One tray per robot, 300 a year, carries the circuit boards above the battery. Datum: midway between the two front pillars; x forward, y left, in mm.

- Pillars, M4 threads: (0, ±68) and (-200, ±66).
- Power board 180 x 80, centre (-103, 76): six holes, 85 apart in x and 70 in y.
- Controller 100 x 70, centre (-135, -5): holes 90 x 60.
- Voice board 60 x 44, centre (-31, -10): holes 52 x 36.
- Computer 85 x 56, centre (-147, -76): holes 58 x 49 about (-157, -76).
- USB hub: two M3 screws at (-41 ± 39, -82).

Boards need at least 4 mm of air below. All together weigh up to 1 kg. Walls stand at x = 22 and x = -211, and side leads run from y = ±120 outwards. Two 3 mm leads climb at x = -207.5, y = ±22, and must pass. The tray is lifted out for battery changes.

Everything bolts to one flat plate, so the boards can be mounted and wired on the bench and lifted out together. I cut it by laser from 2 mm DC01 steel and zinc plate it. Steel takes pressed-in standoffs well, and they leave no loose nuts under the tray.

Size follows the boards and the walls: 213 x 236 mm, with 6 mm corner radii. That leaves 16 mm at the front, where leads go down, and 2 mm to the nearest leads at each side.

At the rear only 4 mm remains, too tight for the two climbing leads. A notch 60 mm wide and 8 deep lets them up.

Flat sheet is stiff enough without folded edges. Over the 200 mm between pillars, 1 kg of boards and the tray's own 0.8 kg sag it about 0.06 mm.

Eighteen 4.2 mm holes take the board standoffs, two more take M3 press nuts for the hub, and four 4.5 mm holes fit the pillars.

The part in CadQuery (millimetres):

```python
"""Electronics tray. The origin lies 39 mm behind the brief's datum, so x here is the brief's x + 39; z = 0 is the underside."""

import cadquery as cq

CLEAR = {2.5: 2.7, 3: 3.4, 4: 4.5, 5: 5.5, 6: 6.6}  # clearance hole by thread
CLINCH = {3: (4.2, 6.3, 1.5), 4: (5.4, 7.9, 2.0), 5: (6.4, 8.7, 2.0), 6: (8.7, 11.0, 4.0)}  # shank, body, height
CLINCH_STANDOFF_D = 4.2
TRAY_T = 2
PILLARS = [(39, 68), (39, -68), (-161, 66), (-161, -66)]
TRAY_REAR = -168
TRAY_FRONT = 45
TRAY_W = 236
TRAY_NOTCH = (8, 60)
POWER_AT = (-64, 76)
POWER_SCREWS = [(x, y) for y in (35, -35) for x in (85, 0, -85)]
CONTROL_AT = (-96, -5)
CONTROL_SCREWS = (90, 60)
VOICE_AT = (8, -10)
VOICE_SCREWS = (52, 36)
COMPUTER_AT = (-108, -76)
COMPUTER_SCREWS = (58, 49)
COMPUTER_SCREW_X = -10
HUB_AT = (-2, -82)
HUB_SCREWS = [(-39, 0), (39, 0)]


def four(pitch, at=(0, 0)):
    """The corners of a rectangular hole pattern."""
    return [(at[0] + i * pitch[0] / 2, at[1] + j * pitch[1] / 2) for j in (1, -1) for i in (1, -1)]


BOARD_HOLES = [(POWER_AT[0] + x, POWER_AT[1] + y) for x, y in POWER_SCREWS] + four(CONTROL_SCREWS, CONTROL_AT) + four(VOICE_SCREWS, VOICE_AT)
COMPUTER_HOLES = four(COMPUTER_SCREWS, (COMPUTER_AT[0] + COMPUTER_SCREW_X, COMPUTER_AT[1]))
HUB_HOLES = [(HUB_AT[0] + x, HUB_AT[1] + y) for x, y in HUB_SCREWS]

tray = (
    cq.Workplane("XY", origin=(TRAY_REAR, 0, 0))
    .box(TRAY_FRONT - TRAY_REAR, TRAY_W, TRAY_T, centered=(False, True, False))
    .edges("|Z")
    .fillet(6)
)
notch = (  # the charging unit's leads come up here
    cq.Workplane("XY", origin=(TRAY_REAR, 0, 0))
    .box(2 * TRAY_NOTCH[0], TRAY_NOTCH[1], TRAY_T, centered=(True, True, False))
    .edges("|Z")
    .fillet(4)
)
tray = tray.cut(notch)
for points, d in ((PILLARS, CLEAR[4]), (BOARD_HOLES + COMPUTER_HOLES, CLINCH_STANDOFF_D), (HUB_HOLES, CLINCH[3][0])):
    tray = tray.faces(">Z").workplane(origin=(0, 0, TRAY_T)).pushPoints(points).hole(d)

result = tray
```
